- Covers two live meter terminals on a transformer. The inspector must see the connections through it. Datum: centre of the deck it stands on.
- Deck 60 × 32 mm, falling 1° from its middle line to front and rear. A barrier, 28 × 28 and 2.8 high, stands on its centre; inside it the deck is bare over 24.8 mm.
- Terminals 43 apart; with wires fitted, their screw heads reach 9.3 mm up.
- One M3 screw on the centre, into a nut 2 to 4.4 mm under the deck. Shank 12 mm, head 6 across and 5.8 high, with a 1.5 mm cross hole 2.2 above its underside. 0.15 N m.
- A sealing wire, up to 1 mm, ties that head to the cover.
- Each terminal's wire leaves to the front or to the end next to it; unused exits stay shut.
- At most 24 mm high. Flame retardant.
- 50,000 a year.

Seeing the connections calls for clear PC V0, moulded in a polished tool with 1.5 mm walls.

- **Two hoods.** They are 12 mm high, 10.5 inside, so the 9.3 mm screw heads clear.
- **A well between them.** Its floor is 6 mm up, so the 12 mm shank passes right through the nut and the head stays just below the hoods. A boss stands on the deck under the screw, so tightening doesn't bend the floor.
- **Seal.** The well's rear wall has a 1.5 mm eye at 8.2 mm, level with the hole in the head. It needs the tool's only side pin.
- **Exits.** Four arches, 10 × 8.5 mm, are closed by 1 mm panels on a 0.3 mm web that pliers can tear. A whole skin of 0.3 would not fill. The panels stand 0.7 proud and run out at the rim, so they need no slides.
- **Fit.** 28.5 mm inside over the 28 mm barrier; the rim follows the deck's slopes.

The model, in CadQuery:

```python
"""Cover."""

from math import cos, radians, sin, tan
import cadquery as cq

DRAFT = 1
PLAY = 0.3
ROOT_R = 0.5
EDGE_R = 1
TERMINAL_PITCH = 43
COVER_W, COVER_D, COVER_H, COVER_WALL, COVER_R = 59, 31.5, 12, 1.5, 1.5
COVER_DROP = COVER_D / 2 * tan(radians(DRAFT))  # its rim follows the deck's draft
WELL_W, WELL_FLOOR, WELL_RIM, WELL_SLOPE = 24, 6, 10, 15
BOSS_D, BOSS_HOLE = 6.4, 3.4
ARCH_W, ARCH_H, ARCH_R, ARCH_DRAFT = 10, 8.5, 4.5, 3
KNOCKOUT_WEB = 0.3  # thick and wide; pliers tear it from the rim
KNOCKOUT_T = 1  # a whole skin that thin doesn't fill, so a panel stands proud on the web
SEAL_HOLE, SEAL_Z = 1.5, 8.2


def well_width(z):
    return WELL_W + 2 * (z - WELL_FLOOR) * tan(radians(WELL_SLOPE))


def well_depth(z):
    return COVER_D - 2 * COVER_WALL - 2 * (COVER_H - z) * tan(radians(DRAFT))


def well_section(bottom, grow=0):
    """The dip between the cover's hoods, from a height upward."""
    low, high = well_width(bottom) / 2 + grow, well_width(COVER_H) / 2 + grow
    return (
        cq.Workplane("XZ")
        .polyline([(-low, bottom), (low, bottom), (high, COVER_H), (-high, COVER_H)])
        .close()
        .extrude(COVER_D, both=True)
    )


def knockouts(inset, thickness):
    """Arches that rise from the rim, two in the front and one in each end; thickness counts outward from the web's inner face."""
    height = ARCH_H + PLAY - inset
    arch = (
        cq.Sketch()
        .trapezoid(ARCH_W - 2 * inset, height, 90 - ARCH_DRAFT)
        .vertices(">Y")
        .fillet(ARCH_R - inset)
    )

    def row(turn, span, count):
        web = cq.Plane(
            origin=(0, KNOCKOUT_WEB - span / 2, -COVER_DROP),
            xDir=(1, 0, 0),
            normal=(0, -cos(radians(DRAFT)), sin(radians(DRAFT))),
        )
        return (
            cq.Workplane(web)
            .center(0, height / 2 - PLAY)
            .rarray(TERMINAL_PITCH, 1, count, 1)
            .placeSketch(arch)
            .extrude(thickness)
            .rotate((0, 0, 0), (0, 0, 1), turn)
        )

    below = (
        cq.Workplane("XY", origin=(0, 0, -COVER_DROP))
        .rect(2 * COVER_W, 2 * COVER_W)
        .extrude(-COVER_H)
    )
    return (
        row(0, COVER_D, 2)
        .union(row(90, COVER_W, 1))
        .union(row(-90, COVER_W, 1))
        .cut(below)
    )


def cover_outside():
    """The cover before it is hollowed: two hoods, and the screw's well between them."""
    outline = cq.Sketch().rect(COVER_W, COVER_D).vertices().fillet(COVER_R)
    hoods = (
        cq.Workplane("XY", origin=(0, 0, -COVER_DROP))
        .placeSketch(outline)
        .extrude(COVER_H + COVER_DROP, taper=DRAFT)
        .cut(well_section(WELL_RIM))
        .edges(">Z")
        .fillet(EDGE_R)
    )
    well = (
        cq.Workplane("XY", origin=(0, 0, WELL_FLOOR))
        .rect(well_width(WELL_FLOOR), well_depth(WELL_FLOOR))
        .workplane(offset=WELL_RIM - WELL_FLOOR)
        .rect(well_width(WELL_RIM), well_depth(WELL_RIM))
        .loft(ruled=True)
    )
    return hoods.cut(well).union(knockouts(KNOCKOUT_WEB, KNOCKOUT_T))


def cover_room():
    outline = (
        cq.Sketch()
        .rect(COVER_W - 2 * COVER_WALL, COVER_D - 2 * COVER_WALL)
        .vertices()
        .fillet(COVER_R / 2)
    )
    return (
        cq.Workplane("XY", origin=(0, 0, -COVER_DROP))
        .placeSketch(outline)
        .extrude(COVER_H + COVER_DROP - COVER_WALL, taper=DRAFT)
        .cut(well_section(WELL_FLOOR - COVER_WALL, COVER_WALL))
        .edges(">Z")
        .fillet(ROOT_R)
    )


cover = cover_outside().cut(cover_room())

# the rim sits on the deck's two slopes
deck = (
    cq.Workplane("YZ")
    .polyline([(-COVER_D, -2 * COVER_DROP), (COVER_D, -2 * COVER_DROP), (0, 0)])
    .close()
    .extrude(COVER_W, both=True)
)
cover = cover.cut(deck)

# behind each knock-out the wall is thinned to its web
cover = cover.cut(knockouts(0, -COVER_WALL))

# the screw's boss stands on the deck
boss = cq.Solid.makeCone(
    BOSS_D / 2 - WELL_FLOOR * tan(radians(DRAFT)), BOSS_D / 2, WELL_FLOOR
)
cover = cover.union(cq.Workplane(obj=boss))
cover = cover.cut(cq.Workplane("XY").circle(BOSS_HOLE / 2).extrude(COVER_H, both=True))

# eye for the sealing wire in the rear wall
eye = cq.Workplane("XZ").center(0, SEAL_Z).circle(SEAL_HOLE / 2).extrude(-COVER_D)
cover = cover.cut(eye)

result = cover
```
